- Holds the rear bearing of a drive shaft in the middle of a robot's hollow forearm.
- Forearm: cast aluminium, about 150 mm across here, with a bore of 106 mm that ends at a shoulder; beyond it the opening is 100 mm. The datum is 9 mm before that shoulder, on the shaft's axis.
- A reducer's case ends 1 mm before the datum.
- Bearing: 20 x 32 x 7 mm, between 1 and 8 mm. It is tight on the shaft, and its outer ring must be free to slide, as another bearing locates the shaft.
- Load: about 300 N radial, from a belt; no thrust. The shaft runs at up to 6,000 rpm.
- Dry, closed space, warmed by the drives.
- One in each arm; 800 arms yearly.

This is a plain disc, 9 mm thick, with a hole. It fills the room from the datum to the shoulder, keeps 1 mm off the reducer, and covers the 7 mm bearing with 1 mm at each side.

The outside is 106.09 mm, so the disc is pressed in by 0.09 mm and needs no screws. It is made of 6061-T6 because the forearm is aluminium too. Both grow alike when the drives warm them, and the press fit holds. The shoulder sets its depth.

The bore is 32.02 mm, but it must have that size in the forearm, as the press fit closes it. With (150² + 106²) / (150² - 106²) = 3.0 for the forearm and (106² + 32²) / (106² - 32²) = 1.2 for the disc, the press fit squeezes the disc at 0.09 x 70,000 / (106 x (3.0 + 1.2)) = 14 MPa, and closes the bore by 2 x 14 x 32 x 1.1 / 70,000 = 0.014 mm. That is the least, as the forearm runs on past both faces of the disc and is stiffer than a ring of 9 mm. If it didn't give at all, the bore would close by 0.09 x 2 x 32 x 1.1 / (106 x (1.2 - 0.3)) = 0.066 mm. A disc that is bored to 32.02 mm before it is pressed in thus ends between 31.954 and 32.006 mm, and may grip a ring of 32 mm. So the bore must be turned to 31.5 mm at first, and finished to between 32.01 and 32.025 mm once the disc is in the forearm. Then the ring can slide along the axis while the shaft grows, and is guided closely. On 7 mm of ring, 300 N is only 300 / (32 x 7) = 1.3 MPa.

It is turned from 110 mm bar, and the inside of a dry arm asks for no coating.

The model, in CadQuery:

```python
"""Bearing disc."""

import cadquery as cq

FIT = 0.02

DISC_D = 106
DISC_T = 9

lead = 0.5

disc = (
    cq.Workplane("XY")
    .circle((DISC_D + 0.09) / 2)
    .circle((32 + FIT) / 2)
    .extrude(DISC_T)
    .edges("%CIRCLE")
    .chamfer(lead)
)

result = disc
```
